- Guards the outer face of a nylon cargo-tray corner against the cord that ties the load down.
- Datum: the tray's underside, on the vertical line through the cord's eyelet.
- The eyelet lies 10 mm below the datum. The cord, up to 6 mm thick, runs from it up the flat face and over the load, pulled to about 100 N.
- The corner offers two pilot holes for 2.9 mm thread-forming screws on this line, at heights of 16 and 74 mm.
- The flat face is free from 6 to 82 mm above the datum; above 66 mm it is only 14 mm wide.
- The cord must not be cut or frayed.
- Rain, grit; replaced when worn.
- 200 a year, four to a tray.

A cord that moves under load soon saws into nylon, while anodised aluminium resists it. The face is flat, so a flat strip will do: 3 mm of 6061-T6, laser-cut, with no bending, then countersunk and milled round along its front edges.

The strip is 74 mm long, which covers both screws and leaves 8 mm beyond each. It is 14 mm wide, like the face above 66 mm: a straight cord from the eyelet strays most at the top, so it needs no more width lower down. A taut cord cannot pass beside the screws. Eyelet and screws share one line: a straight 6 mm cord that clears a 5.5 mm head on the lower screw is nearly 19 mm off that line at the upper one, and off the strip. So it runs over the screws, where pan heads would stand 2.4 mm proud and fray it.

Corners of 5 mm radius and tumbled edges alone would not keep the cord whole either: at the top it turns in toward the load, over an edge that tumbling rounds by only a few tenths of a millimetre. So the front edges are rounded to 2 mm, and the screw holes are countersunk to 7 mm, 1.8 mm deep, so that countersunk screws lie below the surface. A 1.5 mm strip has room for neither, hence the 3 mm. The tray's designer is asked for countersunk thread-forming screws here, 2.9 x 9.5 mm, which reach nearly 7 mm into the nylon. The screw holes are 3.4 mm, which allows for the spread of the pilot holes 58 mm apart. A countersunk screw that sits 0.25 mm off centre in its hole rises by as much, but 7 mm sinks its head, 6.3 mm across at the sharp edge, by 0.35 mm. A further 2.5 mm hole lies 14 mm from the middle. Two screws release a worn strip, and the corner stays on the tray.

CAD program (build123d, mm):

```python
"""Corner strap. The origin is the middle of its back, 45 mm above the tray's underside; y points up the face, z away from it."""

from build123d import *

WINDOW_R = 5
CLEAR = {3: 3.4, 4: 4.5, 5: 5.5, 6: 6.6}
STRAP = (14, 74, 3)
STRAP_SCREW = 29
STRAP_HOLE = (2.5, 14)
STRAP_SINK, STRAP_ROUND = 7, 2  # countersinks hide the screws' heads from the cord, and it turns over a rounded edge
ADD = Mode.ADD
CUT = Mode.SUBTRACT
LOW = (Align.CENTER, Align.CENTER, Align.MIN)
UP = (0, 0, 1)


def facing(point, direction):
    """A place whose z axis points along direction."""
    return Location(Plane(point, z_dir=direction))


def profile(plane, points, grow=0, radius=0):
    with BuildSketch(plane) as sketch:
        turn = sum(a[0] * b[1] - a[1] * b[0] for a, b in zip(points, [*points[1:], points[0]]))
        Polygon(*(points if turn > 0 else points[::-1]), align=None)
        if grow:
            offset(amount=grow, kind=Kind.INTERSECTION)
        if radius:
            fillet(sketch.vertices(), radius)
    return sketch.sketch


def prism(plane, points, start, end, mode=ADD, grow=0, radius=0):
    extrude(profile(plane.offset(start), points, grow, radius), amount=end - start, dir=plane.z_dir, mode=mode)


def prisms(plane, outlines, start, end, mode=ADD, radius=0):
    extrude([profile(plane.offset(start), points, radius=radius).face() for points in outlines], amount=end - start, dir=plane.z_dir, mode=mode)


def rods(d, points, direction, length, mode=ADD):
    with Locations(*[facing(p, direction) for p in points]):
        Cylinder(d / 2, length, align=LOW, mode=mode)


def pins(d, points, z0, z1, mode=ADD):
    rods(d, [(x, y, z0) for x, y in points], UP, z1 - z0, mode)


def rectangle(x0, x1, y0, y1):
    return [(x0, y0), (x1, y0), (x1, y1), (x0, y1)]


def centred(width, height, x=0, y=0):
    return rectangle(x - width / 2, x + width / 2, y - height / 2, y + height / 2)


plan = centred(*STRAP[:2])
windows = []
holes = [(CLEAR[3], [(0, STRAP_SCREW), (0, -STRAP_SCREW)]), (STRAP_HOLE[0], [(0, STRAP_HOLE[1])])]
thickness = STRAP[2]
radius = 5

with BuildPart() as plate:
    prism(Plane.XY, plan, 0, thickness, radius=radius)
    fillet(plate.edges().group_by(Axis.Z)[-1], STRAP_ROUND)
    if windows:
        prisms(Plane.XY, windows, 0, thickness, CUT, WINDOW_R)
    for d, points in holes:
        pins(d, points, 0, thickness, CUT)
    sink_depth = (STRAP_SINK - CLEAR[3]) / 2
    with Locations((0, STRAP_SCREW, thickness - sink_depth), (0, -STRAP_SCREW, thickness - sink_depth)):
        Cone(CLEAR[3] / 2, STRAP_SINK / 2, sink_depth, align=LOW, mode=CUT)

result = plate.part
```
